- Presses the centre of a rubber diaphragm onto a piston, so that no oil escapes past the fixing screw.
- The piston's crown is Ø78 with a 2 mm chamfer, so it is flat to Ø74. The diaphragm on it is 1.5 mm thick.
- One M6 × 20 cap screw on the axis, with a Ø10 head, goes into a thread 19 mm deep in the piston. A level sensor's plunger rides on the head, so the head must stand clear.
- The piston moves in a bore of Ø86, with more than 40 mm free ahead of it at the end of its travel.
- Mineral oil at 0.4 bar above the sea.
- The diaphragm must last, so nothing may cut it.
- 18 a year.

One central screw has to press evenly on soft rubber, so the disc must be stiff and nearly as wide as the crown. I make it Ø70. Its edge then lies 2 mm inside the flat of the crown, and the rubber is free to bend over the chamfer outside it.

At 3 mm of 316 sheet it spreads the pull of an M6 screw without dishing much. With the diaphragm's 1.5 mm, it leaves 15.5 mm of the screw for the piston's 19 mm thread.

The hole is a plain Ø6.6 with no countersink: the screw's head stands on top, where the sensor's plunger can reach it.

It is cut from sheet, which leaves sharp edges, so the discs are tumbled before they touch the diaphragm.

The model, in build123d:

```python
"""Clamp disc."""

from build123d import *

CLEAR = {3: 3.4, 4: 4.5, 5: 5.5, 6: 6.6, 8: 9}


def anticlockwise(points):
    return points if sum(a[0] * b[1] - a[1] * b[0] for a, b in zip(points, points[1:] + points[:1])) > 0 else points[::-1]


def outline(corners, plane=Plane.XY):
    """A polygon through (x, y) or (x, y, radius)."""
    with BuildSketch(plane) as sketch:
        Polygon(*anticlockwise([c[:2] for c in corners]), align=None)
        for x, y, radius in (c for c in corners if len(c) == 3):
            fillet(sketch.vertices().sort_by_distance((x, y, 0))[0], radius)
    return sketch.sketch


def section(*corners):
    """The half section of a round piece, through (diameter, z) or (diameter, z, chamfer)."""
    points, spots = [], [Vector(c[0] / 2, c[1]) for c in corners]
    for k, corner in enumerate(corners):
        neighbours = (spots[k - 1], spots[(k + 1) % len(spots)])
        points += [spots[k] + (n - spots[k]).normalized() * corner[2] for n in neighbours] if len(corner) == 3 else [spots[k]]
    return outline([(p.X, p.Y) for p in points], Plane.XZ)


def sleeve(od, bore, z0, z1, edge=0):
    """The half section of a plain ring or disc, its outer edges chamfered by edge."""
    broken = (edge,) if edge else ()
    return section((bore, z0), (od, z0, *broken), (od, z1, *broken), (bore, z1))


with BuildPart() as disc:
    revolve(sleeve(70, CLEAR[6], 0, 3), Axis.Z)

result = disc.part
```
